Design the plate that joins two stands and carries the works of a rain-wiper model. Origin: model's middle, table level, back of the screen frame. All in mm, (x, height), seen from the front.

- Stands: 28 wide at x ±52, flush with the origin plane; 2.9 screws at heights 29 and 50; ledge at 22.
- Frame: from 58.5 up. Its pane's rim starts at 78.5.
- Two servos: axes (−41, 75) and (0, 69), cases 22.5 × 12 centred 5.25 right of the axis, ear holes 27.8 apart for 2 mm screws, ears' front 6 back, rear end 24.4 back. Stall 0.125 N m.
- Circuit board: 66 × 30 at (0, 40), holes 59 × 23 for 2 mm screws, pins 1.4 proud in front.
- Wedges: 7 wide at x ±62, heights 60 to 62, 2 deep.
- Rocker switch: 19 × 13 cut-out, 3 panel, right of the right stand, within x 90.
- Four 1.4 jumpers need strain relief at the left.

Water drips from the servos. 50 a year.

Seats, posts and a rain cover at this volume call for one print, in PETG. It lies on the flat front face, and everything else stands upright from it.

The plate is 3 mm thick, as the switch wants, and runs from the ledge at 22 mm to 78 mm, 0.5 mm under the pane. Round the servos it thickens to 6 mm, which sets the ears' depth and gives their screws thread. A jam's torque loads each ear screw with 125 / 27.8 = 4.5 N. The pockets have 0.4 mm play and a 0.5 mm lead-in from behind; the left one is open at the top, where the plate ends below the pane.

Studs hold the board 4 mm off the plate, clear of its 1.4 mm pins. Above it a gabled roof, 74 mm wide and 28 mm deep, reaches past the servos' rear ends and sheds drips beyond both ends of the board.

An ear at the right takes the switch. Two openings clear the wedges, and a small bridge at the left takes a cable tie for the jumpers.

The model, in CadQuery:

```python
"""Servo bracket. Ties the supports together and carries frame, servos, supply board and switch. Seen from the front, heights from the table"""

import cadquery as cq

HOOD_Z = 60
PLAY = 0.5  # between cut or printed pieces, each of which strays by 0.2
KEY_X = 62
KEY_W = 7
KEY_TOP = 62
PANE_Z = 78.5
PIVOTS = ((-41, 75), (0, 69))
CASE_L = 22.5
CASE_W = 12
CASE_X = (CASE_L - CASE_W) / 2
EAR_SPAN = 32.2
EAR_PITCH = 27.8
SUPPORT_X = 52
WALL = 2
BRACKET_W, BRACKET_T, BRACKET_Z, BRACKET_R = 136, 3, 22, 3
BRACKET_TOP = PANE_Z - PLAY
SEAT_T, SEAT_Z, SEAT_RIM, POCKET_PLAY, LEAD_IN = 6, 60, 2, 0.4, 0.5
BRACKET_SCREW_ZS = (29, 50)
STUD_D, STUD_T = 5.5, 7
RELIEF_L, RELIEF_H = 44, 20
ANCHOR_AT, ANCHOR_W, TUNNEL_W, TUNNEL_H = (-61, 42), 6, 3.4, 1.6  # a bridge for the tie that relieves the jumpers
ROOF_W, ROOF_L, ROOF_T, ROOF_Z, ROOF_FALL = 74, 28, 1.2, 62, 4  # sheds what drips from the servos to both sides of the supply board
SWITCH_AT, SWITCH_EAR, SWITCH_PLAY = (76, 42), (20, 28), 0.15
SWITCH_BODY = (19, 12.7, 11)
SMALL_PILOT = 1.6
LARGE_CLEAR = 3.4
SUPPLY_L = 66
SUPPLY_W = 30
SUPPLY_HOLE_IN = 3.5
SUPPLY_Z = 40
SUPPLY_HOLE_PITCH = (SUPPLY_L - 2 * SUPPLY_HOLE_IN, SUPPLY_W - 2 * SUPPLY_HOLE_IN)


def rounded_plate(x_from, x_to, z_from, z_to, thickness, radius):
    return (
        cq.Workplane("XY")
        .pushPoints([((x_from + x_to) / 2, (z_from + z_to) / 2)])
        .rect(x_to - x_from, z_to - z_from)
        .extrude(-thickness)
        .edges("|Z")
        .fillet(radius)
    )


seat_from = PIVOTS[0][0] + CASE_X - EAR_SPAN / 2 - SEAT_RIM
seat_to = PIVOTS[1][0] + CASE_X + EAR_SPAN / 2 + SEAT_RIM
cases = [(x + CASE_X, z) for x, z in PIVOTS]
ear_holes = [(x + side * EAR_PITCH / 2, z) for x, z in cases for side in (-1, 1)]
supply_holes = [
    (i * SUPPLY_HOLE_PITCH[0] / 2, SUPPLY_Z + j * SUPPLY_HOLE_PITCH[1] / 2) for i in (-1, 1) for j in (-1, 1)
]

bracket = rounded_plate(-BRACKET_W / 2, BRACKET_W / 2, BRACKET_Z, BRACKET_TOP, BRACKET_T, BRACKET_R)

# ear for the switch, beside the right support
ear_to = SWITCH_AT[0] + SWITCH_EAR[0] / 2
bracket = bracket.union(
    rounded_plate(
        ear_to - SWITCH_EAR[0] - BRACKET_R,
        ear_to,
        SWITCH_AT[1] - SWITCH_EAR[1] / 2,
        SWITCH_AT[1] + SWITCH_EAR[1] / 2,
        BRACKET_T,
        BRACKET_R,
    )
)
bracket = bracket.cut(
    cq.Workplane("XY")
    .pushPoints([SWITCH_AT])
    .rect(SWITCH_BODY[1] + 2 * SWITCH_PLAY, SWITCH_BODY[0] + 2 * SWITCH_PLAY)
    .extrude(-BRACKET_T)
)
bracket = bracket.cut(
    rounded_plate(
        -RELIEF_L / 2, RELIEF_L / 2, SUPPLY_Z - RELIEF_H / 2, SUPPLY_Z + RELIEF_H / 2, BRACKET_T, BRACKET_R
    )
)

# room for the wedges' tails
key_h = KEY_TOP - HOOD_Z + 2 * PLAY
bracket = bracket.cut(
    cq.Workplane("XY")
    .pushPoints([(side * KEY_X, KEY_TOP + PLAY - key_h / 2) for side in (-1, 1)])
    .rect(KEY_W + 2 * PLAY, key_h)
    .extrude(-BRACKET_T)
)
bracket = bracket.cut(
    cq.Workplane("XY")
    .pushPoints([(side * SUPPORT_X, z) for side in (-1, 1) for z in BRACKET_SCREW_ZS])
    .circle(LARGE_CLEAR / 2)
    .extrude(-BRACKET_T)
)

# seat for the servos' ears
bracket = bracket.union(rounded_plate(seat_from, seat_to, SEAT_Z, BRACKET_TOP, SEAT_T, SEAT_RIM))

# studs for the supply board
bracket = bracket.union(cq.Workplane("XY").pushPoints(supply_holes).circle(STUD_D / 2).extrude(-STUD_T))

# roof over the supply board
gable = [(-ROOF_W / 2, ROOF_Z - ROOF_FALL), (0, ROOF_Z), (ROOF_W / 2, ROOF_Z - ROOF_FALL)]
bracket = bracket.union(
    cq.Workplane("XY")
    .polyline([(x, z - ROOF_T) for x, z in gable] + gable[::-1])
    .close()
    .extrude(-ROOF_L)
)

anchor = cq.Workplane("XY", origin=(*ANCHOR_AT, -BRACKET_T))
bracket = bracket.union(anchor.rect(TUNNEL_W + 2 * WALL, ANCHOR_W).extrude(-(TUNNEL_H + WALL)))
tunnel = cq.Workplane("XY", origin=(*ANCHOR_AT, -BRACKET_T)).rect(TUNNEL_W, ANCHOR_W).extrude(-TUNNEL_H)
bracket = bracket.cut(tunnel)

bracket = bracket.cut(
    cq.Workplane("XY")
    .pushPoints(cases)
    .rect(CASE_L + 2 * POCKET_PLAY, CASE_W + 2 * POCKET_PLAY)
    .extrude(-SEAT_T)
)
bracket = bracket.cut(
    cq.Workplane("XY", origin=(0, 0, -SEAT_T))
    .pushPoints(cases)
    .rect(CASE_L + 2 * (POCKET_PLAY + LEAD_IN), CASE_W + 2 * (POCKET_PLAY + LEAD_IN))
    .extrude(LEAD_IN, taper=45)
)
bracket = bracket.cut(
    cq.Workplane("XY").pushPoints(ear_holes + supply_holes).circle(SMALL_PILOT / 2).extrude(-STUD_T)
)

result = bracket
```
